- Driven half of a slip clutch in a toy's lifting drive: it takes torque from a loose gear to a 2 mm knurled shaft.
- Datum: z = 0 at the gearbox's rear bearing face, along the shaft.
- A neighbouring wheel's teeth come within 2.1 mm of the axis at z 2.6 to 4.6.
- Loose gear: bore 4.76 mm; web at z 6.3 to 7.8; recess behind the web 11.8 mm across. The web's rear face has six conical dimples on a 4.3 mm radius, 1.12 mm in radius at the mouth, 0.7 at the floor, 0.62 deep.
- Spring in front of the web: inside diameter 6.8 mm, 4.3 mm long as fitted, 11 N.
- Thrust collar in front of the spring: bore 3.62 mm, 1.2 mm thick. It faces a bearing at z = 13.4.
- A crank hub butts on the front end at z = 13.3.
- Slip at about 130 mN m; 6 rpm.
- 200,000 a year.

I put everything that the clutch needs on one turned-looking acetal moulding, so it can be stacked on the bench before it meets the gearbox.

From the rear: a stub 5 mm long and at most 1.8 mm in radius slips past the neighbouring wheel. Then comes a flange of 5.6 mm radius, 1.1 mm thick, with six conical dogs 0.6 mm high. At 130 mN m they share 130 / 4.3 = 30 N, 5 N each, over a foot of 3.8 mm²: little more than 1 MPa. Their sloped sides let the gear climb out rather than shear.

The barrel, 2.3 mm in radius, guides the gear with 0.08 mm of play. It ends in a shoulder at z = 12.1 that sets the spring's length. The collar is pressed on a smaller seat in front, 0.08 mm oversize, and the bearing just ahead of it catches it if the spring ever moves it.

The 1.95 mm bore grips the shaft over 12.5 mm of its 13.1 mm; a lead-in at each end takes the rest. The mould parts on the flange's rim.

The model, in CadQuery:

```python
"""Lift sleeve. Its stub runs on the case, and the crank butts on its other end. Here z = 0 is the flange's rear face, 5.2 mm in front of the gearbox's rear bearing face."""

import cadquery as cq

LEAD_IN = 0.3
PRESS_D = 1.95
STUB_R = 1.8
SHUFFLE_GEAR_Y = 7.7
LIFT_GEAR_Y = 2.6
DOGS = 6
LIFT_DOGS = (4.3, 1.1, 0.68, 0.6)
LIFT_SPRING = (8.2, 0.7, 4.3)
LIFT_WEB = 1.5
FLANGE_R, FLANGE_T, FLANGE_PROUD, BARREL_R = 5.6, 1.1, 0.1, 2.3  # a flange lies in a recess of its gear
COLLAR_SEAT_R = 1.85
COLLAR_T = 1.2
LIFT_STUB = SHUFFLE_GEAR_Y - LIFT_GEAR_Y - FLANGE_PROUD


def dogs(size, z):
    circle, foot, top, height = size
    dog = cq.Solid.makeCone(foot, top, height)
    return (
        cq.Workplane("XY", origin=(0, 0, z))
        .polarArray(circle, 0, 360, DOGS)
        .eachpoint(lambda loc: dog.moved(loc), True)
    )


stub = LIFT_STUB
shoulder = FLANGE_T + LIFT_WEB + LIFT_SPRING[2]
end = shoulder + COLLAR_T
r = PRESS_D / 2

sleeve = (
    cq.Workplane("XZ")
    .polyline([
        (r + LEAD_IN, -stub),
        (STUB_R - 0.06, -stub),
        (STUB_R, 0),
        (FLANGE_R, 0),
        (FLANGE_R, FLANGE_T),
        (BARREL_R, FLANGE_T),
        (BARREL_R - 0.06, shoulder),
        (COLLAR_SEAT_R, shoulder),
        (COLLAR_SEAT_R, end - LEAD_IN),
        (COLLAR_SEAT_R - 0.15, end),
        # the bore for a 2 mm shaft, with a lead-in at each open end
        (r + LEAD_IN, end),
        (r, end - LEAD_IN),
        (r, LEAD_IN - stub),
    ])
    .close()
    .revolve(360, (0, 0), (0, 1))
    .union(dogs(LIFT_DOGS, FLANGE_T))
)

result = sleeve
```
